Cover for the belt drive in a welding robot's one-sided wrist beam. The beam is an open aluminium trough, and the cover closes it.

Positions are from the wrist's bending axis, along the beam:
- The trough's rim is 11 wide. Its outline runs from −460 to +56. Half width is 86 as far as −300, narrowing to 56 at −200. Outer corners are rounded by 45 at the root, 90 and 120 at the two bends, and 55 at the nose.
- Six M4 threads, 10 deep, stand in the middle of the rim's width: one on each side at −400, −160 and −10.
- Belt and pulleys stay below the rim.
- Two 4 mm cables arch over the pulley near the axis and rise 13 above the rim, then dive through the reducer.
- The arc burns about half a metre away: expect heat, spatter and knocks.
- The whole wrist is swung at up to 430°/s, so weight counts.
- It is opened to change the belt. Yearly need: twelve.

The cables decide the depth. They rise 13 above the rim, so the cover has a pocket 15 deep under a 3 mm skin, 18 in all.

It is milled from 6061 plate in two set-ups. Aluminium bears spatter and heat next to the arc, and at twelve a year milling needs no tooling. The outline equals the beam's, and the wall that is left round the pocket is 11 wide like the rim, so the joint is covered all round. Taking everything else out down to 3 mm keeps the swung weight low.

Six M4 screws go down through that wall: two near the root, two at −160 and two at −10. Their heads are sunk 6, so they lie 2 below the surface, where a knock can't reach them. The outer edge is rounded by 5.

The model, in CadQuery:

```python
"""Wrist beam cover."""

import cadquery as cq

FORE_L = 1025
BEAM_WALL = 11
J5_MOTOR_X = 655
CLEARANCE = {3: 3.4, 4: 4.5, 5: 5.5, 6: 6.6, 8: 9, 10: 11, 12: 13.5, 16: 17.5, 20: 22}
HEAD_D = {3: 5.5, 4: 7, 5: 8.5, 6: 10, 8: 13, 10: 16, 12: 18, 16: 24, 20: 30}

BEAM_ROOT = J5_MOTOR_X - FORE_L
BEAM_WIDE, BEAM_NARROW, BEAM_COVER_T, BEAM_COVER_SKIN, BEAM_COVER_EDGE = 86, 56, 18, 3, 5
BEAM_COVER_SCREWS = [(x, s * (w - BEAM_WALL / 2)) for x, w in ((BEAM_ROOT - 30, BEAM_WIDE), (-160, BEAM_NARROW), (-10, BEAM_NARROW)) for s in (-1, 1)]


def beam_outline(inset=0):
    """The wrist beam from the side, about the J5 axis."""
    turns = [(BEAM_ROOT - 90, BEAM_WIDE, 45), (BEAM_ROOT + 70, BEAM_WIDE, 90), (BEAM_ROOT + 170, BEAM_NARROW, 120), (BEAM_NARROW, BEAM_NARROW, BEAM_NARROW - 1)]
    points = [(x, -w) for x, w, _ in turns] + [(x, w) for x, w, _ in turns[::-1]]
    outline = cq.Sketch().polygon([*points, points[0]])
    for x, w, r in turns:
        corners = cq.selectors.BoxSelector((x - 0.001, -w - 1, -1), (x + 0.001, w + 1, 1))
        outline = outline.reset().vertices(corners).fillet(r).reset()
    if inset:
        outline = outline.wires().offset(-inset, mode="i").reset()
    return outline


cavity = cq.Workplane("XY").placeSketch(beam_outline(BEAM_WALL)).extrude(BEAM_COVER_T - BEAM_COVER_SKIN)

cover = (
    cq.Workplane("XY")
    .placeSketch(beam_outline())
    .extrude(BEAM_COVER_T)
    .faces(">Z")
    .edges()
    .fillet(BEAM_COVER_EDGE)
    .cut(cavity)
)

result = (
    cover.copyWorkplane(cq.Workplane("XY", origin=(0, 0, BEAM_COVER_T)))
    .pushPoints(BEAM_COVER_SCREWS)
    .cboreHole(CLEARANCE[4], HEAD_D[4] + 0.5, 6)
)
```
